- Job: one link of an endless robot track; 73 alike make a loop. 292,000 a year.
- Datum: the link's own pin axis; y from the middle of the track.
- Next pin: 9.55 mm away under pull.
- Pins: steel, 1.2 mm, 39.5 mm long, headed, with a 3 mm knurl of 1.34 mm under the head. They must stay in, yet drive out with a punch.
- Wheels: pairs of 38 mm discs, 2 mm thick, at y = 8.5 to 10.5 each side. They roll inside the loop and must not wander off.
- Sprocket: 15 teeth on like discs in the same two lanes, tips 2 mm outside the line of the pins. Posts between its discs reach 15.4 mm from its axis.
- A side plate stands at y = 25.5.
- Pull 22 N, 74 N when jammed; bends 26 degrees inward at each pin.
- Floors, grass and grit, no oil.

Acetal slides on steel pins without oil, and at this volume a mould is the only sensible route. It parts in the plane of the pins, and two slides carry the cores for the holes.

I mould the pitch at 9.45 mm; the play in the holes brings it close to the sprocket's under pull. Five knuckles sit on the link's own pin and four on the next. Their holes differ: 1.24 mm in the link's own, where only the knurl grips, and 1.4 mm in the running ones.

The inner face is flat and level with the knuckles, so the wheels have a roadway. Two windows, 3 mm wide, let the teeth through; their ends are arcs of 3.1 mm about the pins, so they mesh like chain rollers.

Two horns run between the discs with 0.5 mm to spare, and their tips lean in to gather a straying wheel. At 4.8 mm high they clear the sprocket's posts by 0.7 mm. The link is 40 mm wide, with one tread bar right across.

The part in build123d (millimetres):

```python
"""Track link."""

from build123d import *

DISC_T = 2
POST_L = 17
PITCH = 9.45
TRACK_W = 40
KNUCKLE_R, LINK_PLATE, HINGE_GAP = 1.6, 1.9, 0.25
KNUCKLE_Y = (2.3, 6.6, 12.4, 16.2)          # where the knuckles of two links meet
TREAD, TREAD_X, TREAD_W = 2.9, 1.4, (3, 2.2)            # one bar across the whole link: height over the pins, middle, width at foot and top
RIB_W, RIB_H, LINK_FILLET = 1, 1, 0.4
GATE_ROOM = (0.6, 3)                        # a notch in the plate's edge clears the gate's stub on the next link's middle knuckle
LANE_Y, LANE_W = (POST_L + DISC_T) / 2, 3
DRIVE_R = 3.1                               # the windows' ends are arcs about the pins, so that they mesh like the rollers of a chain
HORN_X = 5                                  # guide horns between the discs; their tips lean in by 1.8 and gather a wheel that strays
HORN = [(0, 4.4, 4.7, 8), (0.4, 3.7, 5, 7.95), (1.5, 3.5, 5.1, 7.9), (4.8, 2.4, 5.2, 6.2)]     # (height, length, y from, y to)
PIN_SEAT, PIN_HOLE, PIN_LEAD_IN = 1.24, 1.4, 0.2        # holes: the link's own, where only the knurl grips; running
UP = (Align.CENTER, Align.CENTER, Align.MIN)
DOWN = (Align.CENTER, Align.CENTER, Align.MAX)


def knuckles():
    """(x of its pin, y from, y to): five knuckles on the link's own pin, four on the next link's."""
    edges = [-TRACK_W / 2, *[-y for y in KNUCKLE_Y[::-1]], *KNUCKLE_Y, TRACK_W / 2]
    play = lambda y: 0 if abs(y) == TRACK_W / 2 else HINGE_GAP / 2
    return [(PITCH * (k % 2), a + play(a), b - play(b)) for k, (a, b) in enumerate(zip(edges, edges[1:]))]


def tread_sketch():
    """The bar's section in (x, z), from the plane of the pins up."""
    foot, top = (w / 2 for w in TREAD_W)
    with BuildSketch(mode=Mode.PRIVATE) as tread:
        Polygon((TREAD_X - foot, 0), (TREAD_X + foot, 0), (TREAD_X + top, TREAD), (TREAD_X - top, TREAD), align=None)
    return tread.sketch


def knuckle_rooms():
    """The room of the last link's four knuckles, under the tread."""
    clear = KNUCKLE_R + HINGE_GAP
    with BuildPart(mode=Mode.PRIVATE) as rooms:
        for _, a, b in knuckles()[1::2]:
            with BuildSketch(Plane.XZ.offset(HINGE_GAP - a)):
                Circle(clear)
                Rectangle(2 * clear, clear, align=(Align.CENTER, Align.MAX))
            extrude(amount=a - b - 2 * HINGE_GAP)
    return rooms.part


def link_body():
    """The link without its pin holes; the mould parts at z = 0."""
    length, plate_top = PITCH - KNUCKLE_R - HINGE_GAP, LINK_PLATE - KNUCKLE_R
    with BuildSketch(mode=Mode.PRIVATE) as window:
        with Locations((PITCH / 2, -KNUCKLE_R)):
            Rectangle(PITCH, LINK_PLATE + LINK_FILLET, align=(Align.CENTER, Align.MIN))
        with Locations((0, 0), (PITCH, 0)):
            Circle(DRIVE_R, mode=Mode.SUBTRACT)
    with BuildPart(mode=Mode.PRIVATE) as link:
        with BuildSketch(Plane.XZ) as section:
            with Locations((0, -KNUCKLE_R)):
                Rectangle(length, LINK_PLATE, align=Align.MIN)
            add(tread_sketch())
            fillet(section.vertices().sort_by_distance((TREAD_X + TREAD_W[0] / 2, plate_top, 0))[0], LINK_FILLET)
            fillet(section.vertices().group_by(Axis.Y)[-1], LINK_FILLET)
        extrude(amount=TRACK_W / 2, both=True)
        add(knuckle_rooms(), mode=Mode.SUBTRACT)
        for x, a, b in knuckles():
            with BuildSketch(Plane.XZ.offset(-a)):
                with Locations((x, 0)):
                    Circle(KNUCKLE_R)
                with Locations((x, -KNUCKLE_R)):
                    Rectangle(PITCH / 2, LINK_PLATE, align=(Align.MAX if x else Align.MIN, Align.MIN))
            extrude(amount=a - b)
        with Locations(*[(length, side * y, plate_top) for y in KNUCKLE_Y for side in (1, -1)]):
            Box(length - KNUCKLE_R - 2 * HINGE_GAP, RIB_W, RIB_H, align=(Align.MAX, Align.CENTER, Align.MIN))
        with Locations((length, 0, 0)):
            Box(*GATE_ROOM, 2 * KNUCKLE_R, align=(Align.MAX, Align.CENTER, Align.CENTER), mode=Mode.SUBTRACT)
        for side in (1, -1):
            extrude(Plane.XZ.offset(side * LANE_Y) * window.sketch, LANE_W / 2, both=True, mode=Mode.SUBTRACT)
            for height, size, a, b in HORN:
                with BuildSketch(Plane.XY.offset(-KNUCKLE_R - height)), Locations((HORN_X, side * (a + b) / 2)):
                    RectangleRounded(size, b - a, LINK_FILLET)
            loft(ruled=True)
    return link.part


def pin_holes():
    """The room of the two pins, as the mould's side cores form it, with a lead-in at each edge of the track."""
    with BuildPart(mode=Mode.PRIVATE) as holes:
        with Locations(Rot(-90, 0, 0), Rot(90, 0, 0)):
            Cylinder(PIN_SEAT / 2, TRACK_W / 2, align=UP)
            with Locations((0, 0, TRACK_W / 2)):
                Cone(PIN_SEAT / 2, PIN_SEAT / 2 + PIN_LEAD_IN, PIN_LEAD_IN, align=DOWN)
            with Locations((PITCH, 0, 0)):
                Cylinder(PIN_HOLE / 2, TRACK_W / 2, align=UP)
    return holes.part


with BuildPart() as link:
    add(link_body())
    add(pin_holes(), mode=Mode.SUBTRACT)

result = link.part
```
